On a small desk robot that rolls on tracks, this part carries the two wheels of one side from the base frame; four are needed a year. Take the middle of the line between the axles as datum: the 3 mm steel axles turn at 41.5 mm to each side, each with a quarter of the 2.8 N weight and a track pull of 1.8 N towards the middle. The ABS base's flat side is 38 long and 18.4 high, centred on the datum, with 5 mm pegs at 10 mm to each side and a 3.6 mm wide rib under each peg down to the lower edge. The part runs in a slot 3.4 mm wide in the middle of each wheel, between hub faces 14 mm across. The track's folds pass 11.9 mm from the axle line, and the upper ones can be pressed 2 mm closer.

The wheel slot decides the thickness: 3 mm leaves 0.4 of end play, and the broad hubs then keep the wheels square. I print it flat and solid in ABS, so the layers run along the arms and it can be welded to the base with acetone.

The plate is 18.4 high at the base and 17 at the axles, so its upper edge stays within 9.2 of the axle line and clears a pressed-down track by 0.7. Bending is trivial: 0.7 N × 22.5 mm on a section of 3 × 17²/6 = 144 mm³ is about 0.1 MPa.

The axle seats are drilled to 3.2, because a printed hole is too rough for a free-running axle. Each end is forked, with a 6 mm mouth that narrows to a 2 mm throat, so a 3 mm axle can't leave sideways. Holes of 5.2 with 3.8 slots below them pass over the pegs and ribs, and also set the plate level.

The part in CadQuery (millimetres):

```python
"""Brace. Flat in xy: x runs along the track, y = 0 is the axles' height."""

import cadquery as cq

PLAY = 0.2  # across a peg or key that is welded in
SPARE = 1  # from the axle's seat to the fork's mouth
LEAD_IN = 0.4
CORNER = 1
TRACK_GAUGE, WHEELBASE = 83, 83
AXLE_D = 3
AXLE_RUN = 0.2
BASE_WIDTH, BASE_DEPTH, BASE_HEIGHT = 80, 38, 18.4
STUD_D = 5
STUD_PITCH = 20
STUD_RIB = 3.6
BRACE = TRACK_GAUGE - BASE_WIDTH
FORK_R, FORK_MOUTH, FORK_REACH = 8.5, 6, 6
FORK_THROAT = 2  # keeps the axle in
PIN_LEAD_IN = 0.3

bore = (AXLE_D + AXLE_RUN) / 2
side = [(BASE_DEPTH / 2, -BASE_HEIGHT / 2), (WHEELBASE / 2, -FORK_R), (WHEELBASE / 2, FORK_R), (BASE_DEPTH / 2, BASE_HEIGHT / 2)]
forks = cq.Workplane("XY").rarray(WHEELBASE, 1, 2, 1).circle(FORK_R).extrude(BRACE)
mouths = (
    cq.Workplane("XY")
    .rarray(WHEELBASE + 2 * (bore + SPARE) + FORK_R, 1, 2, 1)
    .rect(FORK_R, FORK_MOUTH)
    .extrude(BRACE)
    .edges("|Z")
    .fillet(CORNER)
)
plate = (
    cq.Workplane("XY")
    .polyline(side + [(-x, y) for x, y in side[::-1]])
    .close()
    .extrude(BRACE)
    .union(forks)
    .cut(mouths)
    .intersect(cq.Workplane("XY").rect(WHEELBASE + 2 * FORK_REACH, 2 * BASE_HEIGHT).extrude(BRACE))
    .edges("|Z")
    .edges("<X or >X")
    .fillet(CORNER)
)
studs = cq.Workplane("XY").rarray(STUD_PITCH, 1, 2, 1).circle((STUD_D + PLAY) / 2).extrude(BRACE)
ribs = (
    cq.Workplane("XY")
    .center(0, -BASE_HEIGHT / 2)
    .rarray(STUD_PITCH, 1, 2, 1)
    .rect(STUD_RIB + PLAY, BASE_HEIGHT)
    .extrude(BRACE)
)
throats = cq.Workplane("XY").rarray(WHEELBASE + FORK_R, 1, 2, 1).rect(FORK_R, FORK_THROAT).extrude(BRACE)

brace = plate.cut(studs).cut(ribs).faces("<Z or >Z").edges().chamfer(LEAD_IN)
for face in (">Z", "<Z"):
    brace = (
        brace.faces(face)
        .workplane(origin=(0, 0, 0))
        .rarray(WHEELBASE, 1, 2, 1)
        .cskHole(2 * bore, 2 * (bore + PIN_LEAD_IN), 90, depth=BRACE / 2)
    )

result = brace.cut(throats)
```
